- Keeps a toothed belt from walking off the open end of a small pulley in a robot's forearm. It must go on after the belt.
- Datum: the pulley's end face. In it is a recess 20 mm across and 2.5 mm deep.
- Three countersunk M3 screws on a 13 mm circle pass through it and the pulley into the shaft behind.
- The belt is 9 mm wide in a 10 mm track; its back runs at 31 mm diameter.
- A fixed cover lies 1.5 mm beyond the end face.
- 5,500 rpm, both ways, dry; the belt's edge rubs on it lightly.
- One per robot, 400 a year.

Only 1.5 mm separate pulley and cover, and the screw heads must fit in there too. So the rim is a 0.7 mm disc that ends 0.8 mm above the pulley's face and leaves 0.7 mm to the cover. Its 32 mm diameter stands 0.5 mm above the belt's back.

Such a disc is too thin for a countersink. The metal for it is in the recess: a 19.96 mm spigot, 2.6 mm long, centres the cap and gives 3.3 mm in all. The heads sink 1.7 mm and 1.6 mm stays under them. The spigot seats on the recess's floor and the rim hangs 0.1 mm clear of the pulley, so the screws clamp solid metal and don't bend the disc.

It is turned from 6061-T6 bar and drilled in a jig. Tumbling takes off the edge that would cut the belt.

The model, in FreeCAD:

```python
"""Bend pulley cap. The pulley's end face is at z = 82, and +z points out of it, toward the cover."""

import math
import FreeCAD as App
import Part
from FreeCAD import Vector

CENTRE = (0, 0)
PLAY = 0.04
CLEAR = {3: 3.4, 4: 4.5, 5: 5.5, 6: 6.6, 8: 9, 10: 11, 12: 13.5, 16: 18}


def polar(radius, angle, centre=CENTRE):
    return centre[0] + radius * math.cos(math.radians(angle)), centre[1] + radius * math.sin(math.radians(angle))


def ring(circle, count, first=0, centre=CENTRE):
    return [polar(circle / 2, first + 360 * k / count, centre) for k in range(count)]


def spun(points):
    """A solid turned about z from (radius, z) points."""
    corners = [Vector(r, 0, z) for r, z in points]
    face = Part.Face(Part.makePolygon(corners + corners[:1]))
    return face.revolve(Vector(0, 0, 0), Vector(0, 0, 1), 360)


BELT_PITCH = 5
BELT_W = 9
MOTOR_TEETH = 18
BEND_BELT_Y = -72.5
BEND_PULLEY_SCREWS = ring(13, 3)


def pulley_tip(teeth):
    return round(teeth * BELT_PITCH / math.pi - 1.14, 2)


RIM_RISE, RIM_T = 4, (1, 0.8)  # added to the tips' rounded diameter; how far the inner and outer flanges reach beyond the track
BEND_TRACK = (-BEND_BELT_Y - 0.5, -BEND_BELT_Y + BELT_W + 0.5)
BEND_RIM_D = round(pulley_tip(MOTOR_TEETH)) + RIM_RISE
BEND_PULLEY_END = BEND_TRACK[1] + RIM_T[1]

start = BEND_TRACK[1] - 2.5
shoulder = BEND_TRACK[1] + 0.1
spigot_r, rim_r = (20 - PLAY) / 2, BEND_RIM_D / 2
lead = 0.3
rim_lead = min(lead, (BEND_PULLEY_END - shoulder) / 3)

cap = spun([
    (0, start),
    (spigot_r - lead, start),
    (spigot_r, start + lead),
    (spigot_r, shoulder),
    (rim_r - rim_lead, shoulder),
    (rim_r, shoulder + rim_lead),
    (rim_r, BEND_PULLEY_END - rim_lead),
    (rim_r - rim_lead, BEND_PULLEY_END),
    (0, BEND_PULLEY_END),
])

hole_r, countersink = CLEAR[3] / 2, 6.75
hole = spun([
    (0, start - 1),
    (hole_r, start - 1),
    (hole_r, BEND_PULLEY_END + hole_r - countersink / 2),
    (countersink / 2, BEND_PULLEY_END),
    (0, BEND_PULLEY_END),
])

result = cap.cut([hole.translated(Vector(x, y, 0)) for x, y in BEND_PULLEY_SCREWS])
Part.show(result)
```
